- Turns a sliding 12.5 mm square rod (16.85 over its rounded corners) by an air-driven vane, and carries the lever that stops the swing.
- Datum: the drum's rear face on the axis, forward positive.
- Two ball bearings, 30 x 47 x 9, at 5 to 14 and 62 to 71 mm; the rear one is fitted from behind.
- Vane: plastic, moulded on between 27 and 58 mm; its blade must be clocked to the lever.
- Lever: from -21 to 5 mm, bears on the rear bearing, must come off for service.
- Inside: a hexagonal liner, 22 across flats, from 38 to 72 mm; a seal of 21.5 diameter, 5.5 wide, behind it; a retaining ring in front, up to 77.5.
- An O-ring runs on the outside at 75 mm.
- Loads: 26.7 N m steady, about 85 N m at a stop, 440 N rearward.
- 1,500 a year.

Stop blows, bearing seats and a thin wall call for 42CrMo4: turned, hobbed, broached, then ground on the journals.

The lever sits on a spline of module 1.25 with 22 teeth, topped at 29.8 mm so that the 30 mm bearing slips over it. One tooth is cut away; the gap clocks both the lever and the vane's mould. A groove behind the lever takes an E-ring.

The vane grips four keyways, 6 wide and 1.4 deep, in the 34 mm middle. They leave 2.6 mm over the chip room inside. The hexagon is broached from the front pocket into that room.

The weakest section for torque is the hob's relief, 24 outside and 17.5 inside: 85,000 / 1,950 = 44 MPa. Under the E-ring's groove only 0.75 mm remains, but no torque passes there; it just keeps the lever on. The 17.5 mm bore clears the rod's corners by 0.3 mm.

The part in build123d (millimetres):

```python
"""Hub."""

import math
from build123d import *

edge = 0.5
lead = 0.3
pilot_play = 0.08
drum_d = 130
chamber_x = 25
chamber_w = 35
chamber_mid = chamber_x + chamber_w / 2
bearing_d = 30
bearing_w = 9
seat_d = bearing_d + 0.01  # k6
rear_bearing_x, front_bearing_x = 5, 62
hub_x, hub_end, hub_tail_d, hub_bore, hub_d = -25.5, 77.5, 24, 17.5, 34
spline_module = 1.25
spline_teeth = 22
spline_end = -6.5
spline_d = bearing_d - 0.2  # the rear bearing slips over the teeth
master_angle, master_w, master_floor = 90, 4, 12.1  # one tooth is cut away: the gap clocks the hub in the vane's mould, and the lever on the hub
clip_groove_d = 19
clip_groove_w = 1.85
clip_t = 1.75
clip_play = 0.2
hub_key_w, hub_key_len, hub_key_depth, hub_key_angles = 6, 26, 1.4, (90, 150, 210, 270)  # the vane is moulded into these
liner_x = 38
liner_af = 22
chip_room_d, chip_room_w, pocket_x, pocket_d = 26, 7, 67, 25.6  # the hexagon is broached from the pocket into the chip room
square_seal_d = 21.5
square_seal_w = 5.5
square_seal_x = liner_x - square_seal_w
wiper_room_d = 19.5
wiper_room = 3
lever_x = -21


def sin(angle):
    return math.sin(math.radians(angle))


def cos(angle):
    return math.cos(math.radians(angle))


def polar(r, angle):
    """(y, z) at that radius and angle from the top."""
    return (r * sin(angle), r * cos(angle))


def contour(corners, inside=False):
    """Points (x, diameter) of a turned contour, with its corners chamfered."""
    face = 100 if inside else -100
    row = [(corners[0][0], corners[0][1] + face), *corners, (corners[-1][0], corners[-1][1] + face)]
    points = []
    for before, (x, d, *size), after in zip(row, row[1:], row[2:]):
        for other in (before, after) if size else ():
            run = math.hypot(other[0] - x, (other[1] - d) / 2)
            points.append((x + (other[0] - x) * size[0] / run, d + (other[1] - d) * size[0] / run))
        if not size:
            points.append((x, d))
    return points


rear_seat_end = rear_bearing_x + bearing_w
clip_x = lever_x - clip_play - clip_t
clip_groove = (clip_x, clip_x + clip_groove_w, clip_groove_d)
spline_x = clip_groove[1]
hob_relief = (spline_end, rear_bearing_x + lead, hub_tail_d)
hub_outside = contour([
    (hub_x, hub_tail_d, edge), (spline_x, hub_tail_d), (spline_x, spline_d, edge), (0, spline_d), (1, seat_d), (rear_seat_end, seat_d),
    (rear_seat_end, hub_d, lead), (front_bearing_x, hub_d, lead), (front_bearing_x, seat_d), (hub_end, seat_d, 0.8)])
hub_inside = contour([
    (hub_x, hub_bore, lead), (square_seal_x - wiper_room, hub_bore), (square_seal_x - wiper_room, wiper_room_d), (square_seal_x, wiper_room_d),
    (square_seal_x, square_seal_d), (liner_x - 1, square_seal_d), (liner_x, liner_af), (pocket_x, liner_af), (pocket_x, pocket_d),
    (hub_end, pocket_d, edge)], True)
chip_room = (liner_x, liner_x + chip_room_w, chip_room_d)


def across(x, way=1):
    """The plane across the axis at x, with (y, z) as its coordinates; way -1 looks to the rear, with (y, -z)."""
    return Plane.YZ.offset(x) if way > 0 else Plane(origin=(x, 0, 0), x_dir=(0, 1, 0), z_dir=(-1, 0, 0))


def on_drum(x, angle, r=drum_d / 2):
    return Plane(origin=(x, *polar(r, angle)), x_dir=(1, 0, 0), z_dir=(0, *polar(1, angle))).location


def half_section(outside, inside=None):
    """The sketch that is revolved about X."""
    inside = inside or [(outside[0][0], 0), (outside[-1][0], 0)]
    with BuildSketch() as sketch:
        Polygon(*[(x, d / 2) for x, d in [*inside, *outside[::-1]]], align=None)
    return sketch.sketch


def groove_section(groove, mouth_d):
    x0, x1, d = groove
    return half_section([(x0, max(d, mouth_d)), (x1, max(d, mouth_d))], [(x0, min(d, mouth_d)), (x1, min(d, mouth_d))])


def spline_outline(play=0):
    """Involute teeth, the first of them at the master gap; play widens them for the lever's bore, which has no room for the first."""
    pitch_r = spline_module * spline_teeth / 2
    base_r = pitch_r * cos(20)

    def involute(r):
        pressure = math.acos(min(base_r / r, 1))
        return math.degrees(math.tan(pressure) - pressure)

    root_r = pitch_r - spline_module * (1 if play else 1.25)
    radii = [root_r, base_r, *[pitch_r + k * spline_module for k in (-0.35, 0, 0.5, 1)]]
    flank = [(r + play, 90 / spline_teeth + involute(pitch_r) - involute(r) + math.degrees(play / r)) for r in radii]
    tooth = [(r, -half) for r, half in flank] + [(radii[-1] + play + 0.02, 0)] + flank[::-1]
    return [polar(r, master_angle - 360 * k / spline_teeth - angle) for k in range(1 if play else 0, spline_teeth) for r, angle in tooth]


def master_gap():
    with BuildPart() as gap:
        with Locations(on_drum(spline_x, master_angle, master_floor)):
            Box(spline_end - spline_x, master_w, hub_d / 2 - master_floor, align=(Align.MIN, Align.CENTER, Align.MIN))
    return gap.part


def hub_keys():
    with BuildPart() as keys:
        with BuildSketch(*[Plane(on_drum(chamber_mid, angle, hub_d / 2 - hub_key_depth)) for angle in hub_key_angles]):
            SlotOverall(hub_key_len, hub_key_w)
        extrude(amount=hub_key_depth + 1)
    return keys.part


with BuildPart() as hub:
    revolve(half_section(hub_outside, hub_inside).faces(), Axis.X)
    revolve(groove_section(clip_groove, hub_tail_d + 1).faces(), Axis.X, mode=Mode.SUBTRACT)
    revolve(half_section([(spline_end, hub_d), (hob_relief[1] + edge, hub_d)],
                         [(spline_end, hub_tail_d), (hob_relief[1], hub_tail_d), (hob_relief[1], seat_d - 2 * edge),
                          (hob_relief[1] + edge, seat_d)]).faces(), Axis.X, mode=Mode.SUBTRACT)
    with BuildSketch(across(spline_x)):
        Circle(bearing_d)
        Polygon(*spline_outline(), align=None, mode=Mode.SUBTRACT)
    extrude(amount=spline_end - spline_x, mode=Mode.SUBTRACT)
    add(master_gap(), mode=Mode.SUBTRACT)
    revolve(groove_section(chip_room, liner_af - 1).faces(), Axis.X, mode=Mode.SUBTRACT)
    with BuildSketch(across(chip_room[1])):
        RegularPolygon((liner_af + pilot_play) / 2, 6, major_radius=False)
    extrude(amount=pocket_x - chip_room[1], mode=Mode.SUBTRACT)
    add(hub_keys(), mode=Mode.SUBTRACT)

result = hub.part
```
